At the right front corner of a 2U rack server this piece covers the rack flange and houses the controls. Measure x from the server's centre, y forward from the rack posts and z from the underside. It sits against a steel flange at y 1, which takes 3 mm screws from behind at x 233.5, z 9 and x 237.2, z 71.7. Drawer latches end at x 225.5; the rack allows x 241.3, z 88.1 and y 30. A captive rack screw at x 232.55, z 21.2 has a 9.2 mm head and needs a driver. The control board, 1 mm thick, stands at x 230.4, y 1.3 to 19.2, z 28.4 to 84.9. It carries a 7.2 mm square button at x 235.2, z 79, a USB-A socket, 13.2 mm high and 5.8 mm wide, at x 234.9, z 60.5 and a micro-USB socket, 7.6 mm high and 2.6 mm wide, at x 232.9, z 34. Its ribbon leaves inward at z 46 to 54. Fingers and plugs push with 30 N; 20,000 a year.

A hollow box open at the back suits injection moulding, and PC-ABS V0 suits a housing round live electronics. It fills x 226 to 241 and reaches y 22, with 1.6 mm walls and 0.5° of draft, so it pulls straight off the core.

The board needs no screws. Ribs above and below it have a 1.5 mm groove that guides it in from behind and stops its front edge. The steel flange then shuts it in with 0.4 mm of play, so a plug's push ends on steel.

Two square bosses with 2.5 mm holes take thread-forming screws. Round the rack screw the box is cut through from the inner side, 10.8 mm high, which lets the driver in. A cut that ended 0.8 mm past the screw's head, at x 237.95, would leave the outer wall about 3 mm thick there, nearly twice the rest and liable to sink. So the cut goes on to x 239.2, with corners of 2 mm, and leaves a wall of 1.6 mm at the front and, with the draft, 2 mm at the back. The front has openings for button and sockets, 0.4 mm wider than the button. Three slits and a 1.5 mm hole are cut there too, with nothing on the board behind them; they can be left out. A notch at the back lets the ribbon out.

The model, in FreeCAD:

```python
"""Right ear. x and z are the brief's, but y runs backward here: the front is at y -22."""

import math

import FreeCAD as App
import Part
from FreeCAD import Vector

T = 1
HEIGHT = 86.8
FRONT, EAR_IN, EAR_OUT, EAR_WALL = -22, 226, 241, 1.6
RACK_Z = 21.2
EAR_SCREWS = [(233.5, 9), (237.2, 71.7)]
EAR_BOARD_X, EAR_BOARD_T, EAR_BOARD_Y, EAR_BOARD_Z = 230.4, 1, -19.2, 29
RIBBON_X = 229.5
RIBBON_Z = (46, 54)
POWER_AT = (235.2, 79)
USB_Z = 60.5
MICRO_Z = 34
COVE = 0.8
ROOT = 0.4


def about(middle, size):
    return middle - size / 2, middle + size / 2


def outline(y, x, z, r):
    """Draws a rectangle with round corners across y."""
    (x0, x1), (z0, z1) = x, z
    k = r * (1 - math.sqrt(0.5))
    points = [
        Vector(a, y, b)
        for a, b in (
            (x0, z0 + r), (x0 + k, z0 + k), (x0 + r, z0),
            (x1 - r, z0), (x1 - k, z0 + k), (x1, z0 + r),
            (x1, z1 - r), (x1 - k, z1 - k), (x1 - r, z1),
            (x0 + r, z1), (x0 + k, z1 - k), (x0, z1 - r),
        )
    ]
    edges = []
    for i in range(0, 12, 3):
        edges.append(Part.Arc(points[i], points[i + 1], points[i + 2]).toShape())
        edges.append(Part.LineSegment(points[i + 2], points[(i + 3) % 12]).toShape())
    return Part.Wire(edges)


def pad(span, x, z, draft=0, r=0):
    """Extrudes a rectangle along y from span[0] to span[1]; with draft it narrows on the way."""
    start, end = span
    inset = abs(end - start) * math.tan(math.radians(draft))
    end_x = (x[0] + inset, x[1] - inset)
    end_z = (z[0] + inset, z[1] - inset)
    if r:
        return Part.makeLoft(
            [outline(start, x, z, r), outline(end, end_x, end_z, r - inset)], True, True
        )
    (y1, x1, z1), (y2, x2, z2) = sorted([(start, x, z), (end, end_x, end_z)])
    return Part.makeWedge(x1[0], y1, z1[0], z2[0], x2[0], x1[1], y2, z1[1], z2[1], x2[1])


def post(body, x, z):
    """Adds a post to the floor of the ear and rounds the inside corners around it."""
    start = inside - 0.5
    body = body.fuse(pad((start, -T), x, z, 0.5)).removeSplitter()
    root = []
    for edge in body.Edges:
        c = edge.CenterOfMass
        # the post's own free corners stay sharp
        free = -15 < c.y < -5 and any(
            abs(c.x - a) < 0.2 and abs(c.z - b) < 0.2 for a in x for b in z
        )
        within = x[0] < c.x < x[1] and start < c.y < -T - 1 and z[0] < c.z < z[1]
        if within and not free:
            root.append(edge)
    return body.makeFillet(ROOT, root)


top, inside = HEIGHT, FRONT + EAR_WALL

ear = pad((-T, FRONT), (EAR_IN, EAR_OUT), (0, top), 0.5, r=0.8)
# round the rack screw; the 0.2 makes up for the draft of the outside, so that the wall keeps its 1.6 at the front
ear = ear.cut(pad((FRONT, -T), (EAR_IN - 6, EAR_OUT - EAR_WALL - 0.2), about(RACK_Z, 10.8), 0.5, r=2))
for low, high in ((EAR_WALL, RACK_Z - 7), (RACK_Z + 7, top - EAR_WALL)):
    pocket = pad((-T, inside), (EAR_IN + EAR_WALL, EAR_OUT - EAR_WALL), (low, high), 0.5)
    coves = [edge for edge in pocket.Edges if edge.CenterOfMass.y < -T - 0.01]
    ear = ear.cut(pocket.makeFillet(COVE, coves))

for z in ((RACK_Z + 6.5, EAR_BOARD_Z + 0.4), (top - 3, top - 1.1)):  # ribs below and above the board
    ear = post(ear, (EAR_IN + 1, EAR_BOARD_X + 2.5), z)
groove = about(EAR_BOARD_X + EAR_BOARD_T / 2, EAR_BOARD_T + 0.5)
ear = ear.cut(pad((-T, EAR_BOARD_Y - 0.1), groove, (RACK_Z + 7, top - EAR_WALL), 0.5))  # guides and stops the board
ear = ear.cut(pad((-T, -5), (EAR_IN - 1, RIBBON_X), RIBBON_Z, 3))  # the ribbon's way out

for a, z in EAR_SCREWS:
    ear = post(ear, about(a, 5.6), about(z, 5.6))
depth = 14 - T
for a, z in EAR_SCREWS:
    ear = ear.cut(
        Part.makeCone(
            2.5 / 2,
            2.5 / 2 - depth * math.tan(math.radians(0.5)),
            depth,
            Vector(a, -T, z),
            Vector(0, -1, 0),
        )
    )

through, deck = (FRONT, FRONT + EAR_WALL + COVE), EAR_BOARD_X + EAR_BOARD_T
ear = ear.cut(pad(through, about(POWER_AT[0], 7.6), about(POWER_AT[1], 7.6), r=1))
ear = ear.cut(pad(through, (deck + 0.2, deck + 6.8), about(USB_Z, 14), r=0.8))
ear = ear.cut(pad(through, (deck - 0.2, deck + 3.2), about(MICRO_Z, 8.2), r=0.8))
for k in range(3):
    ear = ear.cut(pad(through, (231.4, 237.6), about(44.1 + 2.6 * k, 1.3), r=0.5))
ear = ear.cut(
    Part.makeCylinder(
        1.5 / 2, through[1] - through[0], Vector(229, through[1], 31.5), Vector(0, -1, 0)
    )
)

result = ear.removeSplitter()
Part.show(result)
```
